- Job: brace the upright seat of a 2 m lift mast against the deck of a wheeled machine. Two braces share the work.
- Datum: the corner where the deck's top meets the seat's front face. Both are flat steel, square to each other, and joined by a fillet weld along this corner. The seat wall rises 222 mm above the deck.
- Each brace stands 52 mm from the mast's centre plane. M12 hexagon heads sit 78 mm from that plane, 42 and 182 mm above the deck, and need a socket.
- Electrical units stand in front; keep within 100 mm of the seat's face.
- Load for each brace, with the carriage raised and the machine braking in reverse: 2.2 kN rearward at 182 mm height and 2.2 kN forward at 42 mm. Braking forwards, it is smaller and acts the other way.
- Indoors, dust and splashes.
- 600 a year.

The brace has to carry a couple of 2.2 kN x 140 mm = 308 N m from the wall into the deck. A flat triangle in the plane of that load does it with one laser cut and no fold. It is 6 mm S235, welded along both legs and powder-coated with the frame.

The legs are 80 mm along the deck and 212 mm up the wall, which ends 10 mm below the wall's top edge. About 115 mm up, the plate is 45 mm wide. If it carries everything alone, the stress there is 2.2 kN x 67 mm / (6 x 45²/6 mm³) = about 73 MPa, well below the 235 MPa yield.

Both tips are cut off blunt at 12 mm, so that the welds end on metal and not on a feather edge. The inner corner is cut off at 12 mm along each leg to clear the weld between deck and seat: a seam with 5 mm legs would hold a square corner up to 5 mm off. The 68 mm left on the deck see 308 N m / (6 x 68²/6 mm³) = about 67 MPa, which is still fine. At 6 mm thick and 52 mm off centre, the plate's face lies 23 mm from the bolt axes, which leaves room for a socket.

The part in FreeCAD (millimetres):

```python
"""Mast gusset, drawn lying flat: the corner of deck and seat is the origin, y runs up the wall and -x along the deck."""

import FreeCAD as App
import Part
from FreeCAD import Vector

PLATE = 6
POCKET_H = 50
POCKET_Z = 212
DECK_Z = POCKET_Z + POCKET_H
DECK_TOP = DECK_Z + PLATE
SEAT_TOP = 490


def outline(*corners):
    """A face in XY from its corners, (x, y)."""
    points = [Vector(x, y, 0) for x, y in corners]
    return Part.Face(Part.makePolygon(points + points[:1]))


high, long = SEAT_TOP - DECK_TOP - 10, 80
cut = 12  # clears the weld between deck and seat

face = outline((-cut, 0), (0, cut), (0, high), (-12, high), (-long, 12), (-long, 0))
result = face.extrude(Vector(0, 0, PLATE))
Part.show(result)
```
